Design the guide roller for a loose pull chain that hangs from a grinder's weighted feed yoke. It keeps the chain off an iron casting when somebody pulls it sideways.

- It turns on a fixed shoulder stud: journal 11.92 mm in diameter and 14.4 long, then a head 18 in diameter and 3.6 thick.
- The chain's middle plane lies 9 mm from the casting's face, where the journal begins.
- Chain: 12.7 pitch, 10 wide over its pins, link plates 9.8 high.
- Load: the chain's 130 g and an occasional hand pull. Rotation is slow and rare.
- Coolant mist and grit are present.
- The stud's head shouldn't stand out where it can catch a sleeve.
- Quantity: 20 a year.

With so little load and movement, a plain steel bore on the stud is enough; no bush or bearing is needed. The roller is turned from C45, with bore, groove and recess cut in one chucking so that they run true.

The bore is 12 mm, which leaves 0.08 mm on the journal, and 14 long, which leaves 0.4 mm of end play. The groove's floor is 12 wide for a chain of 10, and its middle is 9 mm from the back face, in the chain's plane. The flanges stand 6 mm above the floor. That is more than half a link's height, 4.9 mm, so the pins' centres run below the flanges' edges and the chain can't easily climb out.

A recess 4 mm deep in the front takes the stud's head, so the face is practically flush. The outside diameter is 52 mm.

The recess is a straight 22 mm across, which clears the head of 18 by 2 mm all round. It reaches 1 mm in behind the groove's floor, which is 40 mm in diameter, so its width decides how much steel holds the front flange: 9 mm under the groove. A recess 38 mm across at its floor and 42 at its mouth would leave only about 0.45 mm at the groove's front corner, and a hand pull on the chain could bend that flange or break it off.

The model, in build123d:

```python
"""Chain roller."""

from math import radians, sin, tan
from build123d import *

ADD = Mode.ADD


def closed(arcs):
    """The wire through (start, middle, end) arcs, or single points, with straight lines between."""
    edges = []
    for arc, following in zip(arcs, arcs[1:] + arcs[:1]):
        if len(arc) == 3:
            edges.append(Edge.make_three_point_arc(*arc))
        if (arc[-1] - following[0]).length > 1e-6:
            edges.append(Edge.make_line(arc[-1], following[0]))
    return Wire(edges)


def corner(before, point, after, r):
    if not r:
        return (point,)
    a, b = (before - point).normalized(), (after - point).normalized()
    half = radians(a.get_angle(b)) / 2
    return point + a * (r / tan(half)), point + (a + b).normalized() * (r / sin(half) - r), point + b * (r / tan(half))


def outline(corners):
    """A face from corners (u, v) or (u, v, radius)."""
    points = [Vector(*c[:2]) for c in corners]
    return Face(closed([corner(points[k - 1], points[k], points[(k + 1) % len(points)], sum(c[2:])) for k, c in enumerate(corners)]))


def lathe(profile, mode=ADD, place=Location()):
    """Revolves corners (r, z) or (r, z, radius) about the z of place."""
    revolve(place * (Plane.XZ * outline(profile)), Axis(place), mode=mode)


with BuildPart() as p:
    lathe([(6, 0.5), (6.5, 0), (25.5, 0), (26, 0.5), (26, 2.5), (20, 3), (20, 15), (26, 15.5), (26, 17.5), (25.5, 18), (11, 18), (11, 14), (6.5, 14), (6, 13.5)])

result = p.part
```
